Design the chassis of a 50 kg indoor robot, 1,000 a year. Origin at its centre, front -y; underside 64 mm above the floor.

- Tyres: 140 x 45 mm, centres x ±225, axle 70 up. Axle clamps, 26 x 50, move at x ±176. The motor leads leave the axles' inner ends, at x ±155.
- Castors: M5 on 46 squares at (±94, -199), (±140, 170); their wheels trail by 14. The front pair carries 300 N in braking.
- Suspension: M5 on 14 x 26 at (±176, -125); M5 rods at (±176, 55).
- Deck posts: M6 at (±80, ±80).
- Battery: 134 x 210 at (0, 40), leaves downward with its rear plug, at x -40. Tray M4 on 166 x 44, strap M4 on 166 x 20.
- Covers, inside radius 273 at its underside: M4 at (±75, -244), (±232, -104), (±238, 88), (±122, 222). The chassis backs them against bumps.
- Lidar bracket: M4 on 112 x 30 at (0, -215). Charging block: M4 at (±42, 262).
- Five sensors at radius 240, at 0, ±45 and ±160 degrees from the front: M3 at 28, plug between.
- Cable ties: pairs of 4.5 mm holes, 9 apart, along y at (±50, -140) and along x at (0, 215).

Everything bolts to one level, so a flat plate does it: S235 steel, 6 mm, laser-cut to a 272 mm radius. That leaves 1 mm to the covers, which then rest on the steel in a bump.

The openings decide the strength. The battery's is 137 x 218 mm, with a notch for the plug. Those for the axle clamps join the wheel ports. Between battery and clamp a web of 59.5 mm remains on each side, or 55.5 mm at a screw hole. The front castors' 300 N at 105 mm ahead of the posts make 31.5 N m; over 666 mm3 in both webs that is 47 MPa, far below yield. Outside each tyre the rim runs on as a strip about 11 mm wide at its narrowest.

Six millimetres also hold M4 threads directly, for tray and strap, and M3 for the sensors. Castors and suspension brackets get holes for M5 clinch nuts. The cover holes are 5.2 mm, to take up scatter in the mouldings.

The part in build123d (millimetres):

```python
"""Chassis. z = 0 is the floor."""

from math import copysign, cos, radians, sin, tan
from build123d import *

WALL = 3
CLEAR = {2.2: 2.4, 2.5: 2.9, 2.9: 3.4, 3: 3.4, 4: 4.5, 5: 5.5, 6: 6.6}  # ISO 273 holes
SHELL_HOLE = {3: 3.8, 4: 5.2}  # for the covers' screws: these take up the scatter of mouldings
CLINCH_HOLE = {3: 4.2, 4: 5.4, 5: 6.4}
LIDAR_Y = -215
BASE_SCREWS = [(s * x, y) for x, y in ((75, -244), (232, -104), (238, 88), (122, 222)) for s in (-1, 1)]
WINDOW_ANGLES = (-45, 0, 45)
REAR_WINDOW_ANGLES = (160, 200)  # beside the charging contacts
RANGE_ANGLES = WINDOW_ANGLES + REAR_WINDOW_ANGLES
CHASSIS_Z, CHASSIS_T, CHASSIS_R = 64, 6, 272  # it spans from wheel to wheel, and its edge backs the rim against bumps
FLOOR = CHASSIS_Z + CHASSIS_T
SKIRT_FRONT_FIX = [(s * x, y, z) for x, y, z in ((105, -205, 236), (35, -145, 656)) for s in (-1, 1)]
SKIRT_REAR_FIX = [(s * x, y, z) for x, y, z in ((105, 205, 186), (45, 110, 684)) for s in (-1, 1)]
RAIL_Y = 52
SCREEN_DEPTH = 30
CHEEK_Y = 42
NOD_Z = 1340
UPPER_ARM = 266
UPPER_PARTING, FORE_PARTING = (186, 12), (211, -5)  # from the robot's middle at the joint, and the slant
SPINE_T = 6
WHEEL_D = 140
WHEEL_W = 45
WHEEL_ROOM = 8
AXLE_FLAT = 7
TRACK = 450  # the tyres stand as far out as the covers allow
AXLE_Z = WHEEL_D / 2
CASTERS = [(s * x, y) for x, y in ((94, -199), (140, 170)) for s in (-1, 1)]  # as near the rim as their swivel allows
CASTER_HOLES = 46
CLAMP = (26, 50)
CAP_H = 25
SEAT_H = 20
CLAMP_GAP = 1
CAP_Z, TONGUE_Z = AXLE_Z + AXLE_FLAT - CLAMP_GAP - CAP_H, AXLE_Z + AXLE_FLAT + SEAT_H
SWING_X = 176
SWING_BAR = (30, 20)
PIVOT_Z = CAP_Z - SWING_BAR[1] / 2
PIVOT_W = 44
PIVOT_T = 4
PIVOT_MIDDLE = -125
PIVOT_HOLES = (14, 26)
TONGUE_T = 6
SPRING_Y = 55
BATTERY, BATTERY_Y, STRAP_HOLES, TRAY_T, PAD_T = (134, 210, 84), 40, (166, 20), 2, 2
TRAY_HOLES = (166, 44)
PLUG_NOTCH = (30, 48)
LIDAR_Z = 92
LIDAR_FEET = (112, 30)
RANGE_Y = -240
RANGE_HOLES = 28
BLOCK_HOLES = (84, 262)
DECK_Z = 168
DECK_T = 2
FOOT_BOLTS = 160
DECK = DECK_Z + DECK_T
HEM_DROP = 30
CHASSIS_TIES, TIE_HOLES = ((50, -140, 0), (-50, -140, 0), (0, 215, 90)), (4.5, 9)
TUBE = 20
POSTS = (150, 80)
FOOT_T = 4
FRAME_TOP = 1077
WAIST_Z = 700
BEAM_X = 130
BEAM_T = 5
BRIDGE_Z, BRIDGE_T, BRIDGE_BOLT_Z = 1203, 3, 1182  # the bridge closes the beam's two ears to a box
SHAFT = (96, 189.5)
ELBOW = (211.5, 234.5)
SLIDER_T = 2
SPINDLE = (1172, 1297)
YOKE_X = 32
CHEEK_X = 41
Z = Vector(0, 0, 1)
CUT = Mode.SUBTRACT


def corners(a, b):
    return [(i * a / 2, j * b / 2) for j in (-1, 1) for i in (-1, 1)]


def circle_of(count, radius, start=0):
    return [(radius * cos(radians(start + 360 * k / count)), radius * sin(radians(start + 360 * k / count))) for k in range(count)]


def on(points, z):
    return [(x, y, z) for x, y in points]


def peg(point, way, d, length, draft=0):
    """A round feature that starts at point with diameter d and widens by its draft."""
    plane = Plane(point, z_dir=way)
    if draft:
        return Solid.make_cone(d / 2, d / 2 + length * tan(radians(draft)), length, plane)
    return Solid.make_cylinder(d / 2, length, plane)


def holes(points, way, d, depth):
    """Feature: holes in the piece that is being built."""
    add([peg(p, way, d, depth) for p in points], mode=CUT)


def parting_at(parting, x):
    return parting[0] + x * tan(radians(parting[1]))


def wheel_ports(z):
    """The ways for both tyres through a level wall whose face nearest the axle is at z."""
    with BuildSketch() as ports, Locations(both_sides([(TRACK / 2, 0)])):
        RectangleRounded(WHEEL_W + WHEEL_ROOM, round(2 * ((WHEEL_D / 2 + WHEEL_ROOM) ** 2 - (z - AXLE_Z) ** 2) ** 0.5), 8)
    return ports.sketch


def channel(half, floor, tips):
    return [(-half, tips), (-half, floor), (half, floor), (half, tips)]


def hat(half, top, feet, toes):
    return [(-toes, feet), *channel(half, top, feet), (toes, feet)]


def flanged(floor, front, rear):
    """A plate 2 thick whose flanges reach 10 past a front and a rear screw."""
    a, b = ([(y - copysign(1, y), z + copysign(10, z - floor)), (y - copysign(1, y), floor)] for _, y, z in (front, rear))
    return a + b[::-1]


def slanted(parting, z):
    """Where a limb's parting reaches z."""
    return ((z - parting[0]) / tan(radians(parting[1])), z)


UPPER_FLATS, FORE_FLAT = (SHAFT[1] + SPINE_T / 2, ELBOW[1] + SPINE_T / 2), ELBOW[0] - SPINE_T / 2
BATTERY_TOP, EAR_X = CHASSIS_Z + BATTERY[2], BEAM_X - BEAM_T
SHEETS = {
    "chassis": (Plane.XZ, [(-300, FLOOR - CHASSIS_T / 2), (300, FLOOR - CHASSIS_T / 2)], CHASSIS_T, 0),
    "pivot_bracket": (Plane.XZ, channel((PIVOT_W - PIVOT_T) / 2, CHASSIS_Z - PIVOT_T / 2, PIVOT_Z - 11), PIVOT_T, PIVOT_T),
    "spring_tongue": (Plane.XZ, [(x, TONGUE_Z + TONGUE_T / 2) for x in (-50, 50)], TONGUE_T, 0),
    "battery_tray": (Plane.YZ, channel(BATTERY[1] / 2 + 2, CHASSIS_Z - 1, FLOOR + 14), TRAY_T, 2),
    "battery_strap": (Plane.XZ, hat(BATTERY[0] / 2 + 1.5, BATTERY_TOP + PAD_T + 1, FLOOR + 1, 92), 2, 2),
    "lidar_bracket": (Plane.XZ, hat(44, LIDAR_Z - 1, FLOOR + 1, 64), 2, 2),
    "deck": (Plane.YZ, flanged(DECK - 1, SKIRT_FRONT_FIX[0], SKIRT_REAR_FIX[0]), DECK_T, 2),
    "hem_ring": (Plane.XZ, [(x, DECK_Z - HEM_DROP - WALL / 2) for x in (-300, 300)], WALL, 0),
    "frame_foot": (Plane.XZ, [(x, DECK + FOOT_T / 2) for x in (-150, 150)], FOOT_T, 0),
    "frame_top": (Plane.XZ, [(x, FRAME_TOP - FOOT_T / 2) for x in (-150, 150)], FOOT_T, 0),
    "waist_plate": (Plane.YZ, flanged(WAIST_Z - 1, SKIRT_FRONT_FIX[2], SKIRT_REAR_FIX[2]), 2, 2),
    "shell_rail": (Plane.XZ, [(-150, 1), (150, 1)], 2, 0),
    "computer_plate": (Plane.XY, [(-150, RAIL_Y - 1), (150, RAIL_Y - 1)], 2, 0),
    "screen_bracket": (Plane.XZ, channel((POSTS[0] - TUBE) / 2 - 1, -SCREEN_DEPTH - 1, -152), 2, 2),
    "shoulder_beam": (Plane.XZ, channel(BEAM_X - BEAM_T / 2, FRAME_TOP + BEAM_T / 2, BRIDGE_BOLT_Z + 10), BEAM_T, BEAM_T),
    "neck_bridge": (Plane.XZ, channel(EAR_X - BRIDGE_T / 2, BRIDGE_Z - BRIDGE_T / 2, BRIDGE_BOLT_Z - 10), BRIDGE_T, BRIDGE_T),
    "servo_plate": (Plane.XZ, [(x, BRIDGE_Z + SLIDER_T / 2) for x in (-150, 150)], SLIDER_T, 0),
    "upper_arm_spine": (Plane.XZ, [(-30, UPPER_FLATS[0]), *(slanted(UPPER_PARTING, z) for z in UPPER_FLATS),
                                   (UPPER_ARM + 30, UPPER_FLATS[1])], SPINE_T, 9),
    "forearm_spine": (Plane.XZ, [(-30, FORE_FLAT), slanted(FORE_PARTING, FORE_FLAT), (234, parting_at(FORE_PARTING, 234))], SPINE_T, 9),
    "neck_yoke": (Plane.XZ, channel(YOKE_X + 1.5, SPINDLE[1] + 1.5, NOD_Z + 19), 3, 4),
    "head_cheek": (Plane.XY, [(x, y) for y, x in channel(CHEEK_Y - 1, CHEEK_X - 1, 61)], 2, 2),
    "face_plate": (Plane.XY, [(-150, -CHEEK_Y - 1), (150, -CHEEK_Y - 1)], 2, 0),
}


def folded(name, width=600):
    """Feature: the sheet of that name, bent along its middle line."""
    plane, line, thick, radius = SHEETS[name]
    points = [Vector(p) for p in line]
    normals = [Z.cross(b - a).normalized() for a, b in zip(points, points[1:])]
    mitres = [(a + b) / (1 + a.dot(b)) for a, b in zip([normals[0], *normals], [*normals, normals[-1]])]
    sides = {s: [p + m * (s * thick / 2) for p, m in zip(points, mitres)] for s in (1, -1)}
    with BuildSketch(plane) as profile:
        with BuildLine():
            for s, side in sides.items():
                radii = [radius + thick * (s * a.cross(b).Z < 0) for a, b in zip(normals, normals[1:])]
                FilletPolyline(side, radius=radii) if radii else Line(side)
            for end in (0, -1):
                Line(sides[1][end], sides[-1][end])
        make_face()
    extrude(profile.sketch, width / 2, both=True)


def trim():
    """Feature: cuts the sheet to the sketch just drawn."""
    extrude(amount=1600, both=True, mode=Mode.INTERSECT)


def shifted(points, x=0, y=0):
    return [(u + x, v + y) for u, v in points]


def both_sides(points):
    return [(s * x, y) for s in (-1, 1) for x, y in points]


CASTER_FIX = [p for x, y in CASTERS for p in shifted(corners(CASTER_HOLES, CASTER_HOLES), x, y)]
PIVOT_FIX = both_sides(shifted(corners(*PIVOT_HOLES), SWING_X, PIVOT_MIDDLE))
ROD_FIX = both_sides([(SWING_X, SPRING_Y)])
POST_FIX = corners(FOOT_BOLTS, FOOT_BOLTS)
STRAP_FIX, LIDAR_FIX = shifted(corners(*STRAP_HOLES), y=BATTERY_Y), shifted(corners(*LIDAR_FEET), y=LIDAR_Y)
TRAY_FIX = shifted(corners(*TRAY_HOLES), y=BATTERY_Y)
RANGE_FIX = [tuple(Vector(p).rotate(Axis.Z, a))[:2] for a in RANGE_ANGLES for p in both_sides([(RANGE_HOLES / 2, RANGE_Y)])]
BLOCK_FIX = both_sides([(BLOCK_HOLES[0] / 2, BLOCK_HOLES[1])])


def tie_holes(ties):
    return [p for x, y, heading in ties for p in shifted(circle_of(2, TIE_HOLES[1] / 2, heading + 90), x, y)]


with BuildPart() as plate:
    folded("chassis")
    with BuildSketch():
        Circle(CHASSIS_R)
        add(wheel_ports(FLOOR), mode=CUT)
        with Locations(both_sides([(SWING_X, 0)])):
            RectangleRounded(96, CLAMP[1] + 18, 8, mode=CUT)  # axle clamp and motor lead
        with Locations((0, BATTERY_Y)):  # the battery and its plug come out downward
            RectangleRounded(BATTERY[0] + 3, BATTERY[1] + 8, 3, mode=CUT)
            with Locations((-40, BATTERY[1] / 2)):
                RectangleRounded(*PLUG_NOTCH, 6, mode=CUT)
        with Locations([Rot(0, 0, a) * Pos(0, RANGE_Y) for a in RANGE_ANGLES]):
            RectangleRounded(14, 10, 2, mode=CUT)  # sensor plugs
    trim()
    for points, d in ((BASE_SCREWS, SHELL_HOLE[4]), (BLOCK_FIX + LIDAR_FIX, CLEAR[4]), (POST_FIX, CLEAR[6]), (ROD_FIX, CLEAR[5]),
                      (CASTER_FIX + PIVOT_FIX, CLINCH_HOLE[5]), (STRAP_FIX + TRAY_FIX, 4), (RANGE_FIX, 3),
                      (tie_holes(CHASSIS_TIES), TIE_HOLES[0])):
        holes(on(points, FLOOR), -Z, d, CHASSIS_T)

result = plate.part
```
